A drone's power board and autopilot are to be built up on one carrier outside the craft, then lowered in through a hatch with a clear opening of 78 x 162 mm. The datum is the craft's middle plane and the height above its feet. The carrier screws down with 2.2 mm tapping screws at 33.5 mm to each side, at heights 292 and 392. The board's M3 standoffs form a 48 mm square centred at 374; the autopilot's dampers, also M3, form a 30.5 mm square centred at 312. Two 4 mm battery leads have to rise past the front edge in the middle. The load is under 100 g, so about 4 N in a 4 g turn. Bare solder joints lie close above it, and damp air gets in. Sixty a year will do.

Solder joints overhead call for a material that does not conduct, and 4 N calls for very little strength. Plywood of 3 mm is light, stiff and cheap, and the laser cuts outline, holes and openings in one pass. Varnish keeps the damp out.

The tray is 76 mm wide, which leaves 1 mm on each side in the hatch, and 118 mm long. That runs from height 285 to 403, enough to take in all twelve screw positions. The holes are clear holes: 3.4 mm for standoffs and dampers, 2.5 mm for the tapping screws.

A notch 28 mm wide and 14 mm deep in the front edge lets the battery leads rise. Seven slots and a window under the autopilot remove, together with the notch, about a quarter of the area. They stay clear of the screws, so each fixing still sits on solid wood.

CAD program (build123d, mm):

```python
"""Avionics tray."""

from build123d import *

PLY = 3
TRAY_W = 76
TRAY_Z = (285, 403)
TRAY_R = 4
SLOT_W, SLOT_PITCH, SLOT_L, TRAY_NOTCH, PILOT_WINDOW, PILOT_SLOTS = 7, 12, 26, 28, (18, 44), 54  # the tray is lightened
LONGERON_X, TRAY_SCREW_Z = 33.5, (292, 392)
BOARD_Z = 374
BOARD_HOLES = 48
PILOT_Z = 312
PILOT_HOLES = 30.5
CLEAR = {2: 2.2, 2.2: 2.5, 3: 3.4}
SIDES = (-1, 1)
CUT = Mode.SUBTRACT


def avionics_tray_outline():
    """x across, y along the fuselage from the power board's middle."""
    with BuildSketch() as tray:
        with Locations((0, sum(TRAY_Z) / 2 - BOARD_Z)):
            RectangleRounded(TRAY_W, TRAY_Z[1] - TRAY_Z[0], TRAY_R)
        with Locations((0, TRAY_Z[1] - BOARD_Z)):
            RectangleRounded(TRAY_NOTCH, TRAY_NOTCH, TRAY_R, mode=CUT)  # the battery's leads rise here
        with GridLocations(BOARD_HOLES, BOARD_HOLES, 2, 2):
            Circle(CLEAR[3] / 2, mode=CUT)
        with Locations((0, -SLOT_PITCH / 2)), GridLocations(SLOT_PITCH, 0, 5, 1):
            SlotOverall(SLOT_L, SLOT_W, rotation=90, mode=CUT)
        with Locations((0, PILOT_Z - BOARD_Z)):
            RectangleRounded(*PILOT_WINDOW, TRAY_R, mode=CUT)
            with GridLocations(PILOT_HOLES, PILOT_HOLES, 2, 2):
                Circle(CLEAR[3] / 2, mode=CUT)
            with GridLocations(PILOT_SLOTS, 0, 2, 1):
                SlotOverall(SLOT_L, SLOT_W, rotation=90, mode=CUT)
        with Locations(*[(s * LONGERON_X, z - BOARD_Z) for s in SIDES for z in TRAY_SCREW_Z]):
            Circle(CLEAR[2.2] / 2, mode=CUT)
    return tray.sketch


with BuildPart() as tray:
    extrude(avionics_tray_outline(), amount=PLY)

result = tray.part
```
